- The outer ring of a servo motor's stator. It closes the magnetic path between twelve separate teeth and passes their torque to the housing.
- Housing: aluminium bore of 128 mm, heated for assembly; the ring must still grip at 100 °C.
- Teeth: every 30°, 60 mm long, 9.5 mm wide. Each bears on a flat 57 mm from the axis and has a dovetail, 6 mm wide there and 8 mm at 59.2 mm, with 0.4 mm corner radii.
- The teeth arrive wound and slide in along the axis, with epoxy.
- Torque 30.8 Nm at peak; field up to 250 Hz at 3,000 rpm.
- 10,000 a year.

Because the teeth come in wound, the ring can stay in one piece. A closed ring also bears the housing's pressure without joints that could shift.

At 250 Hz solid steel would overheat from eddy currents. I stack 0.35 mm sheets of M270-35A, stamped and interlocked in the die. The outside is then ground to 128.2 mm, 0.2 mm over the bore. Aluminium outgrows steel by about 0.1 mm at 100 °C, so half of the grip stays.

A tooth's flux splits to both sides, so the ring needs at least half a tooth's width, 4.75 mm. It has 4.8 mm behind the dovetail slots and 5.1 mm at the corners between flats.

The slots are 0.02 mm larger than the dovetails all round. That lets the teeth slide in and leaves a film for the epoxy, while the flats carry their seating.

The part in CadQuery (millimetres):

```python
"""Stator yoke. A closed ring, with a flat and a dovetail slot for each tooth."""

import math

import cadquery as cq

SLOTS = 12
STATOR_D = 128
STATOR_TIGHT = 0.2  # shrink fit: half of it is left at 100 C, and holds 100 Nm
STACK = 60
YOKE_X = 57
DOVETAIL_NECK, DOVETAIL_W, DOVETAIL_DEEP, DOVETAIL_R, DOVETAIL_PLAY = 6, 8, 2.2, 0.4, 0.02
SLOT_PITCH = 360 / SLOTS


def dovetail_section(play=0):
    half = [(YOKE_X, DOVETAIL_NECK / 2 + play), (YOKE_X + DOVETAIL_DEEP + play, DOVETAIL_W / 2 + play)]
    points = [(x, -y) for x, y in half] + half[::-1]
    return cq.Sketch().polygon(points + points[:1]).vertices(">X").fillet(DOVETAIL_R)


bore = (
    cq.Workplane("XY")
    .polygon(SLOTS, 2 * YOKE_X / math.cos(math.radians(SLOT_PITCH / 2)))
    .extrude(STACK)
    .rotate((0, 0, 0), (0, 0, 1), SLOT_PITCH / 2)
)
dovetail = cq.Workplane("XY").placeSketch(dovetail_section(DOVETAIL_PLAY)).extrude(STACK).val()

result = (
    cq.Workplane("XY")
    .circle((STATOR_D + STATOR_TIGHT) / 2)
    .extrude(STACK)
    .cut(bore)
    .polarArray(0, 0, 360, SLOTS)
    .eachpoint(lambda loc: dovetail.moved(loc), combine="cut")
)
```
